We need two cross walls a year for a rover's body, 70 mm ahead of and behind its rocker axis. With two side plates they form the box that carries the suspension.

Datum: centre line, underside of the floor. The body is 436 mm wide inside; its floor is 2 mm thick, and the deck's gasket lies at 147 mm. The body's sides have 20 mm inward flanges at the top. Side plates take M4 screws at x ±212, heights 25, 95 and 120; a buffer strut takes one at height 60. Rubber buffers with M5 studs sit at x ±168, height 21.3, and each can take 1 kN. Cranks swing between the walls at x 162 to 174, down through the floor. Two 40 mm square rails pass the front wall at x ±164, height 118. A keel meets the rear wall with M4 screws at x ±104, height 12.5. M4 deck screws come down at x ±100, and 4 mm rivets pass the floor at x 0 and ±120, all 59 mm from the rocker axis. Many cables must pass; bought edge trim and grommets for 2 mm sheet keep them off the cut edges. Dusty, some damp.

The wall has to tie floor, deck and side plates together, yet let rails and cables through. I fold it from 2 mm 5052, which bends without cracking, laser cut and then powder coated. The 4.1 mm rivet holes, 4.2 mm screw holes and 5.4 mm nut holes are plugged for the coating: a coat of 0.07 mm would close a rivet hole to 3.96 mm, too small for its 4 mm rivet. 20 mm flanges turn toward the rocker axis: the upper one, 396 mm long, fits between the body's own flanges and carries the deck's nuts. The lower one is only 280 mm long, because the cranks swing past its ends. Small notches clear the body's flanges at the upper corners.

One shape serves both places. The 40.4 mm square openings pass the rails in front and become cable ways behind. A 144 × 84 mm window and two 44 mm ports take the other leads; two more such ports lie 60 mm lower. Thin sheet would dish under 1 kN at a buffer, so its hole is a plain 5.5 mm clearance and the stud goes on into the strut behind.

The model, in CadQuery:

```python
"""Bulkhead."""

from math import asin, cos, radians, sin
import cadquery as cq

WHEEL_D = 250
KNEE_H = 113
LEG_SLOPE = 23
FRONT_ARM_L = 492
BRACKET_NECK = 38
NODE_NECK = 35
ROCKER_SWING = 20
AXLE_Z = WHEEL_D / 2
FRONT_RUN = BRACKET_NECK + FRONT_ARM_L + NODE_NECK
PIVOT_Z = AXLE_Z + KNEE_H + FRONT_RUN * sin(radians(LEG_SLOPE))
CRANK_X, CRANK_T, CRANK_HUB, CRANK_TIP_R = 162, 12, (36, 25), 11
BAR_T = 12
BAR_GAP = 5
BALL_W = 12
WASHER_T = 1.6
CRANK_BUFFER_D, CRANK_BUFFER_L = 20, 22
BODY_W = 440
BELLY = 350
DECK_Z = 500
SHEET = 2
BEND_R = 2
FLANGE = 20
GASKET_T = 1
BEND = SHEET + BEND_R
DECK_UNDER = DECK_Z - SHEET
TUB_H = DECK_UNDER - GASKET_T - BELLY
INNER_W, FLANGE_HOLE = BODY_W - 2 * SHEET, 11
ROD_Z = BELLY - BAR_GAP - BAR_T - WASHER_T - BALL_W / 2
CRANK_L = PIVOT_Z - ROD_Z
RAIL_X = 164
RAIL = 40
RAIL_HOLE = RAIL + 0.4
RACK_T = 10
RAIL_Z = DECK_UNDER - RACK_T - RAIL / 2
RAIL_HOLES = [(s * RAIL_X, RAIL_Z + (RAIL_HOLE - RAIL) / 2 - BELLY) for s in (1, -1)]
BULKHEAD_Y = 70
SIDE_PLATE_EDGE = 6
SIDE_PLATE_SCREWS_H = (25, 95, 120)
BULKHEAD_WINDOW, CABLE_PORT_X, CABLE_PORT_Z, CABLE_PORT_D = (144, 84, 436), 110, 458, 44
BULKHEAD_RIVETS_X = (-120, 0, 120)
CROSS_NUTS_X = [(-110, 110), (-140, -50, 50, 140), (-100, 100), (-100, 100), (-50, 50)]  # front, rear, bulkheads, mast beam
KEEL_X = 104
KEEL_END_H = 12.5
STRUT_TOP_H = 60
CLEAR = {2: 2.4, 3: 3.4, 4: 4.5, 5: 5.5, 6: 6.6, 8: 9}
RIVET_HOLE = 4.1
CLINCH_HOLE = 5.4
SIDES = (1, -1)

CRANK_FLANK = radians(ROCKER_SWING) - asin((CRANK_HUB[0] / 2 - CRANK_TIP_R) / CRANK_L)
CRANK_BUFFER_Y = BULKHEAD_Y - SHEET - CRANK_BUFFER_L + CRANK_BUFFER_D / 2
CRANK_BUFFER_Z = PIVOT_Z - (CRANK_BUFFER_Y * cos(CRANK_FLANK) - (CRANK_HUB[0] + CRANK_BUFFER_D) / 2) / sin(CRANK_FLANK)
CRANK_SLOTS = [(s * (CRANK_X + CRANK_T / 2), 0) for s in SIDES]
CRANK_BUFFERS = [(x, CRANK_BUFFER_Z - BELLY) for x, _ in CRANK_SLOTS]
STRUT_TOP = (INNER_W / 2 - SIDE_PLATE_EDGE, STRUT_TOP_H)


def drilled(row, y, d, depth):
    """Cutters for a row of flange holes, from y upwards."""
    return (
        cq.Workplane("XZ", origin=(0, y, 0))
        .pushPoints([(x, FLANGE_HOLE) for x in row])
        .circle(d / 2)
        .extrude(-depth)
    )


def flange(root, out, width, height):
    """A square bend and its flange. root: the height of the bend's first line, on the outer face of the sheet."""
    c = cos(radians(45))
    return (
        cq.Workplane("YZ")
        .moveTo(root, 0)
        .threePointArc((root + out * BEND * c, BEND - BEND * c), (root + out * BEND, BEND))
        .lineTo(root + out * BEND, height)
        .lineTo(root + out * BEND_R, height)
        .lineTo(root + out * BEND_R, BEND)
        .threePointArc((root + out * BEND_R * c, BEND - BEND_R * c), (root, SHEET))
        .close()
        .extrude(width / 2, both=True)
    )


WEB_LOW, WEB_HIGH = SHEET + BEND, TUB_H - BEND
BETWEEN_CRANKS, BETWEEN_FLANGES = 280, BODY_W - 2 * FLANGE - 4

SIDE_PLATE_SCREWS = [(s * (INNER_W / 2 - SIDE_PLATE_EDGE), h) for s in SIDES for h in SIDE_PLATE_SCREWS_H]
STRUT_SCREWS = [(s * STRUT_TOP[0], STRUT_TOP[1]) for s in SIDES]
CABLE_PORTS = [(s * CABLE_PORT_X, z - BELLY) for s in SIDES for z in (CABLE_PORT_Z, CABLE_PORT_Z - 60)]


def make_bulkhead():
    """Two of them and the side plates make the box that carries the rockers"""
    window = (
        cq.Workplane("XY")
        .box(*BULKHEAD_WINDOW[:2], SHEET, centered=(True, True, False))
        .edges("|Z")
        .fillet(10)
        .translate((0, BULKHEAD_WINDOW[2] - BELLY, 0))
    )
    web = (
        cq.Workplane("XY")
        .pushPoints([(0, (WEB_LOW + WEB_HIGH) / 2)])
        .rect(INNER_W - 0.4, WEB_HIGH - WEB_LOW)
        .extrude(SHEET)
        .pushPoints(RAIL_HOLES)
        .rect(RAIL_HOLE, RAIL_HOLE)
        .extrude(SHEET, combine="cut")
        .pushPoints([(s * INNER_W / 2, WEB_HIGH) for s in SIDES])
        .rect(2 * FLANGE, 6)
        .extrude(SHEET, combine="cut")
        .cut(window)
    )
    for spots, d in (
        (CABLE_PORTS, CABLE_PORT_D),
        (CRANK_BUFFERS, CLEAR[5]),
        ([*SIDE_PLATE_SCREWS, *STRUT_SCREWS], 4.2),
        ([(s * KEEL_X, KEEL_END_H) for s in SIDES], CLEAR[4]),
    ):
        web = web.cut(cq.Workplane("XY").pushPoints(spots).circle(d / 2).extrude(SHEET))
    return (
        web.union(flange(WEB_HIGH, 1, BETWEEN_FLANGES, FLANGE))
        .union(flange(WEB_LOW, -1, BETWEEN_CRANKS, FLANGE))
        .cut(drilled(BULKHEAD_RIVETS_X, 0, RIVET_HOLE, 2 * SHEET))
        .cut(drilled(CROSS_NUTS_X[2], TUB_H - SHEET, CLINCH_HOLE, SHEET))
    )


result = make_bulkhead()
```
